The last box of a telescopic cover doesn't slide. It hangs off the end of a machine base, and your part holds it there and closes its rear.

Heights count from the base's underside, widths from its centreline. The base's end face has M8 taps at ±84 mm, at heights 98 and 126. The box is an upturned U of 2 mm stainless sheet, ±139 mm outside, from height 141 to 234, and reaches 177 mm out from your part. With the cover pushed together, it may bear the whole cover's weight, 100 N. The next larger box slides over it, inside ±142 mm and height 241, and a strip under its roof, lower edge at 236, must catch on your part at full stretch. Coolant and chips. 200 a year.

The box hangs free, so the plate has to resist bending at its screws. With 100 N at 177 mm, a 5 mm plate sees 17,700 / 758 = 23 MPa across the upper pair of holes. That is little stress, and the thickness keeps the box's far end from drooping.

It is one flat piece of stainless 430, laser-cut and brushed, ready to be welded to the box. The upper part fills the box's rear and stands out 5 mm above and 1.5 mm at each side. Its top, at height 239, overlaps the sliding box's strip by 3 mm and clears that box's roof by 2 mm.

Below the box, a tongue 200 mm wide runs down to height 84 over the base's face. Four 9 mm holes take the M8 screws, which can be reached from outside under the box.

The model, in build123d:

```python
"""Cover mount. The rear wall of the last box, screwed to the base's front face.

Drawn lying flat: x is the width from the centreline, y the height from the base's underside, and z runs outward from the base's face.
"""

from build123d import *

UP = (0, 0, 1)
SIDES = (-1, 1)
COVER_LOW_Z = 141
COVER_YS = [159 - 5 * k for k in range(5)]
COVER_ZS = [270 - 9 * k for k in range(5)]
MOUNT_T = 5
WALL_RISE = 5
WALL_SIDE = 1.5
TONGUE_Y = 100
TONGUE_Z = 84
CLEAR = {4: 4.5, 5: 5.5, 6: 6.6, 8: 9, 10: 11, 12: 13.5}
TONGUE_SCREWS = [(s * 84, z) for s in SIDES for z in (98, 126)]


def outline(points, plane=Plane.XY):
    """A sketch through corners (u, v) or (u, v, radius)."""
    with BuildSketch(plane) as sketch:
        with BuildLine():
            Polyline([p[:2] for p in points], close=True)
        make_face()
        for p in points:
            if len(p) > 2 and p[2]:
                fillet(sketch.vertices().sort_by_distance((*p[:2], 0))[0], p[2])
    return sketch.sketch


def both_sides(half):
    return half + [(-p[0], *p[1:]) for p in reversed(half) if p[0]]


y = COVER_YS[4] + WALL_SIDE
with BuildPart() as mount:
    extrude(outline(both_sides([(TONGUE_Y, TONGUE_Z, 6), (TONGUE_Y, COVER_LOW_Z, 3), (y, COVER_LOW_Z, 1), (y, COVER_ZS[4] + WALL_RISE, 4)])), MOUNT_T, UP)
    with Locations(*TONGUE_SCREWS):
        Hole(CLEAR[8] / 2)

result = mount.part
```
